Front housing of a pointer meter on a 96 mm square instrument plate. Origin: plate centre, on its front face; z toward the reader.

- Covers the meter's base, 90.4 x 70.4 x 1.5 mm, centred at y 6.5. Stays above y -33, where controls begin.
- 2.2 mm tapping screws come from behind: through the base at (±38, -17), through the plate at (±32, 41.2). At the latter two, base and dial have 5.2 mm round cut-outs, so that posts can reach the plate.
- Holds a clear window, 93 x 41 mm with a 1.5 mm rim, centred at y 21.6, its rim at z 8.5.
- The pointer turns about (0, -12), 46.5° to each side of upright. It is 0.5 mm wide and, 15 mm from its axis, runs at z 4.7 to 5.0. Stop it 2° beyond each end.
- The dial ends at y -0.8.
- Zero screw at (0, -19.3): head 6.2 mm between z 10.1 and 11, shank 4 mm, retaining clip up to z 8.9.
- 200 a year; no budget for a mould.

Without a mould, sintered PA12 is the way to make a shell with posts, pegs and a ledge in one piece. Tumbling smooths its grainy surface, and dye colours it. Powder must be able to leave, so no hollow is closed.

The bezel is 94 x 74 x 11 mm with walls of 1.5 mm, which leaves 0.3 mm around the meter's base. The window sits on a ledge 1.5 mm thick and is cemented along its rim. The recess runs out through both sides, so the window spans nearly the full width.

Two 1.5 mm pegs at (±11.9, -2.8) stop the pointer 48.5° from upright. They hang from the roof below the dial's edge and cross the pointer's level.

Posts with 1.75 mm pilot holes take the four tapping screws. The zero screw's head turns in a 6.7 mm recess, on a 1 mm floor with a 4.4 mm hole for its shank.

CAD program (build123d, mm):

```python
"""Meter bezel."""

from build123d import *

METER_W, METER_H, METER_Y, METER_T, WALL = 94, 74, 6.5, 11, 1.5
WINDOW_W = 93
WINDOW_H = 41
WINDOW_Y = 21.6
WINDOW_SEAT = 8.5
BEZEL_SCREWS = [(-38, -17), (38, -17)]
PILOT = 1.75
TOP_SCREWS = [(-32, 41.2), (32, 41.2)]
BOSS = 4.4
PIVOT_Y, SWEEP, OVERTRAVEL, PEG_R, PEG = -12, 93, 2, 15, 1.5
DIAL_Z = 2.1
POINTER_W = 0.5
ZERO_DROP = 7.3
ZERO_HEAD = 6.2
ZERO_SHANK = 4
ZERO_SEAT = 10.1
ZERO_BOSS = 9.1
CUT = Mode.SUBTRACT


def rod(d, low, high, at=((0, 0),), mode=Mode.ADD):
    with Locations(*[(x, y, (low + high) / 2) for x, y in at]):
        Cylinder(d / 2, high - low, mode=mode)


def block(w, h, low, high, at=((0, 0),), mode=Mode.ADD):
    with Locations(*[(x, y, (low + high) / 2) for x, y in at]):
        Box(w, h, high - low, mode=mode)


ledge, roof = WINDOW_SEAT - WALL, METER_T - WALL
low, high = METER_Y - METER_H / 2 + WALL, WINDOW_Y - WINDOW_H / 2 - WALL
zero = [(0, PIVOT_Y - ZERO_DROP)]
peg = (Pos(0, PIVOT_Y) * Rot(0, 0, SWEEP / 2 + OVERTRAVEL) * Pos(-(PEG + POINTER_W) / 2, PEG_R)).position
with BuildPart() as bezel:
    with BuildSketch(), Locations((0, METER_Y)):
        RectangleRounded(METER_W, METER_H, 0.8)
    extrude(amount=METER_T)
    block(METER_W - 2 * WALL, METER_H - 2 * WALL, 0, ledge, [(0, METER_Y)], CUT)
    block(METER_W - 2 * WALL, high - low, ledge, roof, [(0, (low + high) / 2)], CUT)
    block(METER_W, WINDOW_H + 0.6, WINDOW_SEAT, METER_T, [(0, WINDOW_Y)], CUT)
    block(WINDOW_W - 3.8, WINDOW_H - 5.4, ledge, WINDOW_SEAT, [(0, WINDOW_Y - 0.5)], CUT)
    rod(5, WALL, roof, BEZEL_SCREWS)
    rod(PILOT, WALL, roof, BEZEL_SCREWS, CUT)
    rod(BOSS, 0, ledge, TOP_SCREWS)  # screwed to the front plate
    rod(PILOT, 0, ledge, TOP_SCREWS, CUT)
    rod(PEG, DIAL_Z, roof, [(peg.X, peg.Y), (-peg.X, peg.Y)])  # the pointer's stops
    rod(ZERO_HEAD + 2.6, ZERO_BOSS, roof, zero)
    rod(ZERO_HEAD + 0.5, ZERO_SEAT, METER_T, zero, CUT)
    rod(ZERO_SHANK + 0.4, ZERO_BOSS, ZERO_SEAT, zero, CUT)

result = bezel.part
```
